The white back of a prosthetic hand is a cover that a technician takes off for every repair. It is also what hits door frames first. Axes from the wrist's bending axis: y to the palm, z to the fingertips (mm).

- Outer face: the given hand surface, up to the given lines of wrist cover, side seam and knuckle rubber.
- Shell underneath: 1.3 below that surface. It has a blind groove on each flank, 10.4 long, 1.8 wide and 0.8 deep, at z 55; y -13.5 on the thumb side, -4.5 on the other.
- Keypad: 17.2 × 43 with 7.2 corners, its middle at z 44.3 and 4.6 from the wrist's middle toward the thumb, face at y -29.3, keys 0.3 proud of it. Leaning the hand on a table must not press a key.
- Comes off and on without tools, many times.
- Needn't keep water out.
- 150 a year.

No screws: the cover snaps on. On each flank a barb, 10 mm long and 1.4 mm wide at its root, reaches 0.7 mm into the shell's groove. A notch under each barb, 8 mm wide and 1.2 mm high, gives a fingernail hold of the plate's edge.

Square barbs wouldn't come off by that. A nail that pushes the edge toward the back of the hand would only jam them in their grooves, and the 0.1 mm behind the plate is too narrow for a nail to spring the flank out by 0.7 mm. So the side of each barb that faces the back of the hand slopes at 45°, and the nail's push drives the flank out. The slope starts at the plate's inner face. If it started at the groove's mouth, a flank that lies against the shell would still catch by 0.1 mm. It leaves the tip 0.6 to 0.7 mm wide.

The plate is 1.2 mm thick, which leaves 0.1 mm to the shell and lets the flanks spring over it. PA12 is tough enough for that bending and for knocks. Sintering it forms the inward barbs without slides, and paint gives the white face.

Round the keypad the surface rises to a plateau at y -29.85. The keys end at -29.6, so a table meets the rim 0.25 mm before it meets a key. The window is the keypad's outline with 0.1 mm all round. Three shallow flutes, 0.35 mm deep, run out over the plate from between the knuckles; under them the wall is 0.85 mm.

CAD program (build123d, mm):

```python
"""Faceplate."""

import math
from bisect import bisect
from functools import cache
from itertools import accumulate
from build123d import *

PALM_ROWS = [
    (-30, -27, 27, -19.9, 36, 2, 2, 0), (-22, -27, 27, -22.1, 33.8, 2, 2, 0), (-14, -27, 27, -24.2, 31.7, 2, 2, 0),
    (-6, -27.4, 29, -26.3, 29, 2.1, 2.1, 0), (4, -30, 32.2, -28.4, 25, 2.3, 2.3, 0), (14, -33.6, 36.4, -29.3, 21.8, 2.5, 2.6, 0.5),
    (25, -36, 40.5, -29.5, 19, 2.7, 2.8, 1.5), (36, -37.3, 44, -29.5, 15.3, 2.8, 2.9, 3), (48, -37.5, 46.6, -29.3, 11, 3, 3.1, 4),
    (60, -37, 47.7, -29, 7.7, 3.5, 3.3, 5), (72, -36.3, 48.2, -28.4, 5.5, 3.9, 3.5, 5.4), (84, -34.8, 48.8, -27.4, 4.5, 4.6, 3.8, 4.8),
    (96, -31, 49.5, -26.3, 4, 5.5, 4.5, 3.8),
]
CROWN, VALLEYS, VALLEY = -9, (-11.3, 9.3, 29.5), (9.5, 3)  # highest line of the back; hollows between the knuckles; their depth and half width at the far edge of the knuckle rubber
PALM_SWELLS, SWELL_RISE = [(1, 18, -2.6), (31, 13, 1.5)], (34, 62)  # the cup of the palm and the ridge beside it: middle, half width, height; where they rise
VALLEY_RISE, FLUTE_DEPTH, FLUTE_RISE = 18, 0.35, (46, 72)  # they deepen over that length, and run out over the faceplate as shallow flutes
COVER = 1.2
GAP = 0.1
CATCH = 0.7
SEAM_Y, SEAM_SLOPE = -6.5, 0.12  # plane between back and front
BLOCK_LINE = [(-60, 70), (-36, 73), (-20, 74.5), (-4, 75), (17, 74.3), (30, 72.3), (40, 69.5), (48, 65.8), (60, 58)]
GAITER_BACK = [(-60, 60), (-42, 46), (-37.5, 38), (-35, 27.5), (-30, 19.5), (-22, 14), (-11, 10.9), (3, 10.3), (19, 11.2), (30, 12.7), (37, 14), (60, 17)]
CATCH_AT, NAIL_NOTCH = 55, (8, 1.2)  # a notch in the faceplate's edge under each barb
KEYPAD_AT = (-4.6, 44.3)
KEYPAD_SIZE = (17.2, 43, 7.2)
KEYPAD_Y = -29.3


def steps(first, last, count):
    return [first + (last - first) * k / (count - 1) for k in range(count)]


def brick(x0, x1, y0, y1, z0, z1):
    return Solid.make_box(abs(x1 - x0), y1 - y0, z1 - z0, Plane((min(x0, x1), y0, z0)))


def prism(points, way, corners=()):
    """A spline through the points, closed by straight lines through the corners, drawn along that way."""
    ends = [points[-1], *corners, points[0]]
    edges = [Edge.make_spline([Vector(p) for p in points]), *(Edge.make_line(a, b) for a, b in zip(ends, ends[1:]))]
    return Solid.extrude(Face(Wire(edges)), way)


def rounded(width, height, corner, plane):
    face = Face.make_rect(width, height)
    return plane * face.fillet_2d(corner, face.vertices())


def join(*solids):
    add(solids, clean=False)


def cut(*solids):
    add(solids, clean=False, mode=Mode.SUBTRACT)


def keep(solid):
    add(solid, clean=False, mode=Mode.INTERSECT)


def between(rows, at):
    """The row at that station, on curves through the given rows that don't overshoot them."""
    k = min(max(bisect([r[0] for r in rows], at) - 1, 0), len(rows) - 2)
    rate = lambda j, i: (rows[j + 1][i] - rows[j][i]) / (rows[j + 1][0] - rows[j][0])

    def slope(j, i):
        before, after = rate(max(j - 1, 0), i), rate(min(j, len(rows) - 2), i)
        return 2 * before * after / (before + after) if before * after > 0 else 0

    step = rows[k + 1][0] - rows[k][0]
    t = (at - rows[k][0]) / step
    return [(1 + 2 * t) * (1 - t) ** 2 * rows[k][i] + t * (1 - t) ** 2 * step * slope(k, i) + t * t * (3 - 2 * t) * rows[k + 1][i] + t * t * (t - 1) * step * slope(k + 1, i) for i in range(1, len(rows[0]))]


def oval(half_x, half_y, fullness, count, start=0.0):
    """Points at even steps round a full oval. Fullness 2 is an ellipse, 6 nearly a rectangle; a list gives back and front."""
    power = lambda a: fullness[math.sin(a) > 0] if isinstance(fullness, list) else fullness
    reach = lambda a: (abs(math.cos(a)) ** power(a) + abs(math.sin(a)) ** power(a)) ** (-1 / power(a))
    place = lambda a: (half_x * reach(a) * math.cos(a), half_y * reach(a) * math.sin(a))
    turns = steps(start, start + math.tau, 241)
    fine = [place(a) for a in turns]
    run = [0, *accumulate(math.dist(a, b) for a, b in zip(fine, fine[1:]))]
    spots = [(bisect(run, s := run[-1] * k / count) - 1, s) for k in range(count)]
    return [place(turns[i] + (turns[1] - turns[0]) * (s - run[i]) / (run[i + 1] - run[i])) for i, s in spots]


def closed(points):
    return Wire([Edge.make_spline([Vector(p) for p in points], periodic=True, parameters=list(range(len(points) + 1)))])


def sunk(ring, before, after, depth):
    """The ring moved in its own plane to lie that deep under the skin through it and its two neighbours."""
    square = (ring[len(ring) // 4] - ring[0]).cross(ring[len(ring) // 2] - ring[0]).normalized()
    inward = [square.cross(ring[(k + 1) % len(ring)] - ring[k - 1]).normalized() for k in range(len(ring))]
    return [p + n * depth * math.hypot(1, (b - a).dot(n) / (b - a).dot(square)) for p, n, a, b in zip(ring, inward, before, after)]


@cache
def palm_section(along, flutes=0.0, collars=False):
    """Points round the hand's surface at that z. Collars shapes the knuckle rubber; this part leaves it off."""
    x0, x1, back, front, *fullness, arch = between(PALM_ROWS, along)
    risen, points = lambda start, end: math.sin(math.pi / 2 * min(max(along - start, 0) / (end - start), 1)) ** 2, []
    for u, v in oval((x1 - x0) / 2, (front - back) / 2, fullness, 150 if collars else 80 if flutes else 40, start=2.3):
        x, share = (x0 + x1) / 2 + u, 2 * v / (front - back)
        aside = [x - at + (92 - along) * (at + 30) / 380 for at in VALLEYS]
        flute = flutes * risen(*FLUTE_RISE) * sum(math.exp(-(d / 3.2) ** 2) for d in aside)
        valley = collars * VALLEY[0] * (max(along - between(BLOCK_LINE, x)[0] + 1, 0) / VALLEY_RISE) ** 1.5 * sum((1 + (d / VALLEY[1]) ** 2) ** -1.2 for d in aside)
        swell = risen(*SWELL_RISE) * sum(height * math.exp(-((x - at) / half_width) ** 2) for at, half_width, height in PALM_SWELLS)
        points.append(Vector(x, (back + front) / 2 + v + arch * ((x - CROWN) / 40) ** 2 + share * (-flute - valley if v < 0 else swell - valley / 4), along))
    return points


@cache
def palm_skin(depth=0.0):
    """All that lies that deep under the skin, from the cuff to the knuckle block."""
    return Solid.make_loft([closed(sunk(*(palm_section(along + d) for d in (0, -1, 1)), depth)) for along in steps(-29.5, 80, 17)])


def before_line(line, shift=0.0, y0=-60, y1=60):
    """All that lies on the wrist's side of a line."""
    return prism([(x, y0, z + shift) for x, z in line], (0, y1 - y0, 0), [(line[-1][0], y0, -40), (line[0][0], y0, -40)])


def half(side, shift=0.0):
    """The back (-1) or the front (1) of the hand."""
    corners = [(-70, SEAM_Y - 70 * SEAM_SLOPE + shift), (70, SEAM_Y + 70 * SEAM_SLOPE + shift), (70, 70 * side), (-70, 70 * side)]
    return Solid.extrude(Face(Wire.make_polygon([(x, y, -50) for x, y in corners])), (0, 0, 160))


def keypad_outline(y, grow=0.0):
    width, length, corner = KEYPAD_SIZE
    return rounded(width + 2 * grow, length + 2 * grow, corner + grow, Plane((KEYPAD_AT[0], y, KEYPAD_AT[1]), (1, 0, 0), (0, -1, 0)))


def catch_bars():
    """Where the faceplate's sides snap into blind grooves of the upper shell. Toward the back of the hand they slope at 45 degrees, so that a push on the plate's edge frees them."""
    inner_face, bars = max(palm_skin(COVER).faces(), key=lambda f: f.area), []
    for side, y in ((-1, -13.5), (1, -4.5)):
        # the slope meets the plate's inner face 0.7 from the barb's middle, at both ends of the barb
        x0, x1 = (side * max(hit[0].X * side for hit in inner_face.find_intersection_points(Axis((0, y - 0.7, z), (side, 0, 0)))) for z in (CATCH_AT - 5, CATCH_AT + 5))
        corners = [(x0 + side * 3, y - 3.7), (x0 + side * 3, y + 0.7), (x0 - side * 1.4, y + 0.7)]
        bars.append(Solid.extrude(Face(Wire.make_polygon([(u, v, CATCH_AT - 5) for u, v in corners])), (x1 - x0, 0, 10)))
    return bars


def catches(depth):
    return [s for bar in catch_bars() for s in bar.cut(palm_skin(depth)).solids()]


with BuildPart() as plate:
    join(Solid.make_loft([closed(palm_section(along, FLUTE_DEPTH)) for along in steps(4, 80, 12)]))
    loft([keypad_outline(KEYPAD_Y + 3.2, 6.5), keypad_outline(KEYPAD_Y - 0.55, 1.3)], clean=False)  # the plateau round the keypad
    cut(palm_skin(COVER).cut(*catches(COVER + GAP + CATCH)))
    keep(half(-1) & before_line(BLOCK_LINE))
    cut(before_line(GAITER_BACK))
    extrude(keypad_outline(-20, 0.1), 15, clean=False, mode=Mode.SUBTRACT)
    cut(*(half(1, -NAIL_NOTCH[1]) & brick(side * 25, side * 55, -30, 30, CATCH_AT - NAIL_NOTCH[0] / 2, CATCH_AT + NAIL_NOTCH[0] / 2) for side in (-1, 1)))

result = plate.part
```
